- Anchors a safety strap to the handlebar mount of a stretching machine. The strap holds users whose hands slip.
- The mount is a bent steel U, open downward, 79 mm wide outside, with 8 mm outside corners. Its top slopes 30 degrees down toward the user, and its two cheeks have a front edge facing away from the user. The handlebar, a 34 mm tube, is welded across the upper end of the top, with its axis in the plane of the top. From that axis the top reaches 70 mm down the slope; the front edges are vertical and stand 11 mm ahead of it.
- The strap's tail is webbing, 25 mm wide. It starts 36 mm past the lower end of the sloping top, in line with its middle, is sewn on there, and pulls down the slope with up to 500 N.
- The mount is coated and may not be drilled for this. It is bare at one end until it is bolted to the machine.
- Sweat and disinfectant. 2,000 a year.

With no holes allowed, the anchor is a closed loop round the mount: a pull toward the user draws it against the front edge, and it cannot come off once the mount is bolted on.

It is polyester webbing, 25 x 1.5 mm, cut hot from the roll so that the ends do not fray. It runs level round the front and the sides. At the top corners it folds over and carries on at 30 degrees to the tail, from both sides, in a V. Level webbing meets the sloping corner at that same 30 degrees, so the fold lies flat without a twist. Each leg of the V carries 500 / (2 cos 30°) = 289 N.

The mount is too short for the whole fold. Where the webbing comes onto the top, it takes up 25 / sin 30° = 50 mm of the corner, from 51 to 101 mm down the slope from the handlebar's axis, and the top ends at 70 mm. The other 31 mm have no plate under them, and a pull draws the webbing against the cut edge of the top's end, which can chafe it through. The collar cannot move up the slope, as the handlebar is in its way. So that edge of the mount must be rounded to 2 mm, round both corners and on down the cheeks as far as the webbing reaches, before the mount is coated.

The slanted ends lap over each other across the tail's full 25 mm. One box stitch then joins all three layers.

The part in CadQuery (millimetres):

```python
"""Strap collar. Its ends lap over each other under the whole width of the tail, and all three layers are box-stitched.

The origin is on the handlebar's axis, in the plane of the mount's top. y runs up the slope, away from the user, and z stands square to the top."""

from math import cos, pi, radians, sin, tan
import cadquery as cq

SLIP = 0.5  # room between bent, welded and coated pieces
TUBE_W = 70
PLATE_T, PLATE_R = 4, 4
LOOP_TILT = 30
MOUNT_W = TUBE_W + 2 * SLIP
MOUNT_NOSE = 11
WEB_W = 25
WEB_T = 1.5
WEB_R = 3
VEE = 106
LAP = 1.6
COLLAR_X, COLLAR_R, RUN = MOUNT_W / 2 - PLATE_R, PLATE_T + PLATE_R + WEB_T / 2, 1 / tan(radians(LOOP_TILT))
COLLAR_UP = cq.Vector(0, sin(radians(LOOP_TILT)), cos(radians(LOOP_TILT)))
COLLAR_EDGE = cq.Vector(0, (COLLAR_X + pi / 2 * COLLAR_R) * RUN - VEE, -PLATE_T - PLATE_R)
COLLAR_SIDE = MOUNT_NOSE - (COLLAR_EDGE.y * cos(radians(LOOP_TILT)) - COLLAR_EDGE.z * sin(radians(LOOP_TILT)))


def collar_half(lift):
    """Webbing that runs level round the mount's nose, folds over its side, crosses the corner of its sloping top, and runs on past the top's end to the tail's far edge."""
    vee = VEE + lift * RUN
    fold_y, fold_z = COLLAR_X * RUN - vee, lift - PLATE_T - PLATE_R
    fold = cq.Plane(origin=(COLLAR_X, fold_y, fold_z), xDir=(0, 0, 1), normal=(0, 1, 0))
    turn = cq.Wire.makeHelix(2 * pi * COLLAR_R * RUN, pi / 2 * COLLAR_R * RUN, COLLAR_R).moved(cq.Location(fold))
    level = cq.Plane(origin=COLLAR_EDGE + cq.Vector(COLLAR_X + COLLAR_R, 0, 0), xDir=(1, 0, 0), normal=COLLAR_UP)
    long, tip = WEB_W / sin(radians(LOOP_TILT)), -WEB_W / 2

    side = (
        cq.Workplane(level)
        .moveTo(WEB_T / 2, -2 * long)
        .vLineTo(COLLAR_SIDE)
        .tangentArcPoint((-WEB_R - WEB_T / 2, WEB_R + WEB_T / 2))
        .hLineTo(-COLLAR_X - COLLAR_R)
        .vLine(-WEB_T)
        .hLineTo(-WEB_R)
        .tangentArcPoint((WEB_R - WEB_T / 2, WEB_T / 2 - WEB_R))
        .vLineTo(-2 * long)
        .close()
        .extrude(-WEB_W)
        .cut(cq.Workplane("XY", origin=(0, 0, fold_z)).rect(500, 500).extrude(200))
    )
    over = (
        cq.Workplane("YZ", origin=(COLLAR_X, fold_y, lift))
        .moveTo(-long, 0)
        .rect(long, WEB_T, centered=False)
        .sweep(cq.Workplane(obj=turn), isFrenet=True)
    )
    top = (
        cq.Workplane("XY", origin=(0, 0, lift))
        .polyline([(tip, tip * RUN - vee), (tip, tip * RUN - vee - long), (COLLAR_X, fold_y - long), (COLLAR_X, fold_y)])
        .close()
        .extrude(WEB_T)
    )
    return side.union(over, tol=1e-4).union(top)


result = collar_half(LAP).mirror("YZ").union(collar_half(0))
```
